A granite table floats on air springs, 12 mm up or down. We need a catch that limits its rise and, with the air off, also clamps it down for transport. One part should do both, so that nothing has to be stored.

The catch goes on the lower end of a sleeve that hangs from the table, 40 mm across, 16.5 mm in the bore and 145 mm long. An M16 x 180 screw, its head 24 mm across, comes up from below and should reach 25 mm beyond the sleeve.

Around the sleeve, the stand has a polyurethane ring facing down, 52 mm inside and 76 mm outside. Its face is 12 mm above the sleeve's end in normal use and 24 mm above it with the air off. Clamping should squeeze the ring by 1 mm.

An overfilled spring loads each catch with 6.9 kN; the tightened screw pulls 31 kN. There is room for 100 mm across. Yearly need: 300, for indoor use.

A cup that can be turned over does both jobs. With its flat face up, it meets the ring after 12 mm of rise. With its open end up, it passes over the sleeve and presses on the ring.

The cup is 25 mm deep: 24 mm to reach the ring and 1 mm to squeeze it. Its 40.5 mm bore clears the sleeve by 0.25 mm all round. The outside is 76 mm, to cover the ring.

The floor is 10 mm thick, since 180 - 145 - 25 = 10. It lies between sleeve and screw head either way up, so the same screw serves both positions. An 18 mm hole passes the screw. If the full 31 kN sheared the floor round the 24 mm head, it would see 31,000 / (π x 24 x 10) = 41 MPa, which S235 carries easily.

The collar is turned from a sawn billet, cup first, then tumbled and zinc plated against rust.

The part in CadQuery (millimetres):

```python
"""Stop collar, drawn open end up, as for transport: with the air off, its cup passes over the sleeve and clamps the table to the stand.

In normal use it is turned over, flat face up. Origin on the flat face.
"""

import cadquery as cq

CLEAR = {4: 4.5, 5: 5.5, 6: 6.6, 8: 9, 10: 11, 12: 13.5, 16: 18}
FLOAT = 12  # the table's travel, each way
COLLAR_D = 76
COLLAR_T = 10
COLLAR_BORE = 40.5
LOCK_SQUEEZE = 1
COLLAR_CUP = 2 * FLOAT + LOCK_SQUEEZE

collar = (
    cq.Workplane("XY")
    .circle(COLLAR_D / 2)
    .extrude(COLLAR_T + COLLAR_CUP)
    .faces(">Z")
    .workplane()
    .cboreHole(CLEAR[16], COLLAR_BORE, COLLAR_CUP)
)

result = collar
```
